A MIG wire feeder rides on top of a robot's elbow, but its wire line forces it to sit to one side. Something has to carry it there.

Datum: the centre of four M6 threads in the elbow's flat top, 70 mm apart along the arm (x) and 40 mm across (y).
- The flat top reaches ±54 mm in x and ±40 mm in y. In front of it the casting rises.
- The feeder stands on two insulating rails 25 mm wide, centred at x = −112 and x = +6, y = 98. Each has M6 threads at y = 62 and y = 134, screwed from below.
- The feeder weighs about 10 kg with its cable ends. Allow 300 N in all, with the arm's accelerations, acting at x = −48, y = 98.
- Spatter and dust. One per robot, 400 a year.

The load acts 98 − 40 = 58 mm outside the elbow's edge, so this is a short, wide cantilever. At 300 N the moment is 17,400 N mm. The elbow supports 102 mm of the plate's width; at 5 mm thick that is a section modulus of 425 mm³, which gives about 41 MPa. S235 carries that easily; the thickness is there for stiffness under a feeder that shakes.

The rear rail also overhangs the back of the elbow by 58 mm. There I fold the plate's rear edge down over its whole 182 mm, which stiffens it without a second piece. The front edge stops 6 mm short of the rising casting and slopes back toward the outside.

All holes are plain clearance holes, since the threads are in the elbow and the rails. So the part is one laser cut and one bend, then tumbled and powder coated.

The model, in FreeCAD:

```python
"""Feeder bracket. The brief's datum lies here at x = -68, y = -18; the plate's underside, which rests on the elbow, is z = 0."""

import math
import FreeCAD as App
import Part
from FreeCAD import Vector

CLEARANCE = {3: 3.4, 4: 4.5, 5: 5.5, 6: 6.6, 8: 9, 10: 11, 12: 13.5, 16: 18}


def grid(width, height, centre=(0, 0)):
    return [(centre[0] + u * width / 2, centre[1] + v * height / 2) for u, v in ((-1, -1), (1, -1), (1, 1), (-1, 1))]


def shifted(spots, centre):
    return [(centre[0] + u, centre[1] + v) for u, v in spots]


def slab(corners, height):
    """An outline through corners (x, y, radius), extruded up from z = 0."""
    points = [Vector(x, y, 0) for x, y, *_ in corners]
    body = Part.Face(Part.makePolygon(points + points[:1])).extrude(Vector(0, 0, height))
    for x, y, *radius in corners:
        if radius:
            middle = Vector(x, y, height / 2)
            body = body.makeFillet(radius[0], [e for e in body.Edges if e.CenterOfMass.distanceToPoint(middle) < 0.01])
    return body


def clear(spots, size, through):
    """Clearance holes for a screw of that size."""
    return [Part.makeCylinder(CLEARANCE[size] / 2, through + 1, Vector(x, y, -0.5)) for x, y in spots]


def flange(start, end, thickness, height, radius):
    """A leg folded down from the edge start-end, at the sheet's low x side; every bend has an inner radius of one thickness."""
    x, y = end
    inner, outer = thickness, 2 * thickness
    hinge = -thickness
    c = math.sqrt(0.5)

    def at(u, z):
        return Vector(x - u, y, z)

    section = Part.Wire([
        Part.Arc(at(0, 0), at(inner * c, hinge + inner * c), at(inner, hinge)).toShape(),
        Part.LineSegment(at(inner, hinge), at(inner, hinge - height)).toShape(),
        Part.LineSegment(at(inner, hinge - height), at(outer, hinge - height)).toShape(),
        Part.LineSegment(at(outer, hinge - height), at(outer, hinge)).toShape(),
        Part.Arc(at(outer, hinge), at(outer * c, hinge + outer * c), at(0, thickness)).toShape(),
        Part.LineSegment(at(0, thickness), at(0, 0)).toShape(),
    ])
    leg = Part.Face(section).extrude(Vector(0, start[1] - y, 0))
    corners = [e for e in leg.Edges if abs(e.CenterOfMass.z - (hinge - height)) < 0.01 and abs(e.Length - thickness) < 0.01]
    return leg.makeFillet(radius, corners)


BRACKET_SCREWS = grid(70, 40, (-68, -18))
BRACKET_T = 5
RAILS = (-180, -62)
RAIL_Y = 80
RAIL_LOWER_SCREWS = [(0, -36), (0, 36)]
BRACKET_LIP = flange((-200, 132), (-200, -50), BRACKET_T, 18, 5)

sheet = slab([(-200, -50), (-20, -50, 6), (-20, 20, 6), (-40, 132, 8), (-200, 132)], BRACKET_T)
sheet = sheet.fuse(BRACKET_LIP).removeSplitter()

# Elbow screws
holes = clear(BRACKET_SCREWS, 6, BRACKET_T)
# Rail screws
holes += clear([spot for x in RAILS for spot in shifted(RAIL_LOWER_SCREWS, (x, RAIL_Y))], 6, BRACKET_T)

result = sheet.cut(holes)
Part.show(result)
```
